On each of a drone's four propellers, two blades pivot on 8 mm shoulder screws, held at their lower ends by a hub. We need the piece that holds the upper ends, so that the screws don't work as cantilevers.

From the rotor axis, the screws stand at x = ±42. Between them the hub has a flat-topped block, 46 mm along x and 36 across, on which this piece rests. Four M5 screws on a 22 mm square pass through piece and block into the motor. The pivot screws' heads are 13 mm across and bear on its top. The blades turn just beneath it and must stay free.

At top speed each pivot pushes outward on this piece with 3.1 kN, in opposite directions. Both pivots must fit without forcing, and balance matters. It flies in rain and spray mist. Annual need: 1,200.

The two pulls are equal and opposite, so one straight plate across both pivots carries them as simple tension and asks little of the M5 screws.

I take 3 mm 7075-T6. A 0.3 mm chamfer at the hole's mouth leaves the shoulder 2.7 mm to press on, with 3,100 / (8 × 2.7) = 144 MPa. Beside the hole the plate is 26.5 mm wide, which leaves 18.5 × 3 = 55 mm², or 56 MPa. Both figures are low for this strong alloy, even under a load that returns with every flight.

The outline is 106 × 36 mm. It covers the block and narrows toward rounded ends, with 7 mm of metal beyond each pivot.

A laser cuts the outline and the four 5.5 mm screw holes. It isn't accurate enough for the pivots, so those two are drilled and reamed to 8 mm in a jig, which holds their spacing. Tumbling and anodising finish it. The plate is symmetrical, which keeps it in balance.

The model, in OpenSCAD:

```openscad
// Hub cap. It fits both pivots, and so ties their upper ends together.

$fn = 96;

PIVOT_R = 42;
PIVOT_D = 8;
BAR_W = 36;
BLOCK_L = 46;
CAP_T = 3;
HUB_SCREW = 11;
eps = 0.01;

// A reamed through hole, down from z = 0, with a 0.3 chamfer at its mouth
module ream(d, depth) {
    translate([0, 0, -depth - eps])
        cylinder(d = d, h = depth + 2 * eps);
    translate([0, 0, -0.3])
        cylinder(r1 = d / 2, r2 = d / 2 + 0.3 + eps, h = 0.3 + eps);
}

// Eight-sided plan: corners of radius 8 at the block, 9 at the ends
module hub_plan() {
    shoulder = [BLOCK_L / 2 + 3, BAR_W / 2];
    tip = [PIVOT_R + 11, 10];
    slope = atan2(shoulder.y - tip.y, tip.x - shoulder.x);

    hull()
        for (x = [-1, 1], y = [-1, 1]) {
            translate([x * (shoulder.x - 8 * tan(slope / 2)), y * (shoulder.y - 8)])
                circle(r = 8);
            translate([x * (tip.x - 9), y * (tip.y - 9 * tan((90 - slope) / 2))])
                circle(r = 9);
        }
}

difference() {
    linear_extrude(CAP_T)
        hub_plan();

    for (x = [-HUB_SCREW, HUB_SCREW], y = [-HUB_SCREW, HUB_SCREW])
        translate([x, y, -eps])
            cylinder(d = 5.5, h = CAP_T + 2 * eps);

    for (x = [-PIVOT_R, PIVOT_R])
        translate([x, 0, CAP_T])
            ream(PIVOT_D, CAP_T);
}
```
